Background: a small delivery robot has a chassis of stacked 5 mm aluminium plates. This part holds the top plate above the middle one.

- Clear distance between the two plates: 85 mm.
- Below, it must clamp the middle plate through a 6.6 mm hole onto a support with an M6 thread, 14 mm deep.
- Above, an M6 × 16 screw comes down through a 6.6 mm hole in the top plate.
- Load: up to 200 N of compression when a caster strikes a threshold.
- A fitter must be able to tighten it from the side with a spanner, before the top plate is on.
- Dry interior. 2,400 are needed a year.

The post has to clamp one plate and carry the next, so it gets a male thread below and a female one above. That saves a separate screw at the middle plate.

I turn it from 13 mm hexagon bar in aluminium 6061-T6. The bar's own flats take the spanner, so nothing is milled. The body is 85 mm long, the distance between the plates.

The M6 stud is 15 mm long: 5 mm passes the plate and 10 mm enters the support, 4 mm short of the bottom of its thread. A 2 mm relief under the shoulder lets the hexagon seat flat. The upper thread is 14 mm deep, and the screw uses 11 of it.

The load is no issue: around the upper thread about 118 mm² remains, so 200 N gives 1.7 MPa. The tightening is what can break the post. The stud's relief is 4.6 mm thick, which leaves 16.6 mm². The 10 N m usual for a steel M6 screw would pull it with about 8.3 kN, or 500 MPa, and the alloy breaks at about 310 MPa. So the post is tightened with 3 N m, which clamps with about 2.5 kN and gives 150 MPa. The upper screw turns the post the same way, and gets no more than 3 N m either. The hexagon's width serves the spanner and leaves 3.5 mm of wall beside the thread.

CAD program (CadQuery, mm):

```python
"""Upper post."""

import math

import cadquery as cq

PLATE_T = 5
BRIDGE_Z = 100
TOP_Z = 190
POST_AF, POST_STUD, END_THREAD = 13, 15, 14

BRIDGE_TOP_Z = BRIDGE_Z + PLATE_T
UPPER_POST = TOP_Z - BRIDGE_TOP_Z
STUD_PROFILE = [(2.3, -POST_STUD), (3, 0.7 - POST_STUD), (3, -2), (2.3, -2), (2.3, 0)]

stud = (
    cq.Workplane("XZ")
    .polyline([(0, -POST_STUD), *STUD_PROFILE, (0, 0)])
    .close()
    .revolve(360, (0, 0), (0, 1))
)

post = (
    cq.Workplane("XY")
    .polygon(6, POST_AF / math.cos(math.pi / 6))
    .extrude(UPPER_POST)
    .faces(">Z")
    .workplane()
    .hole(6, END_THREAD)
    .union(stud)
)

result = post
```
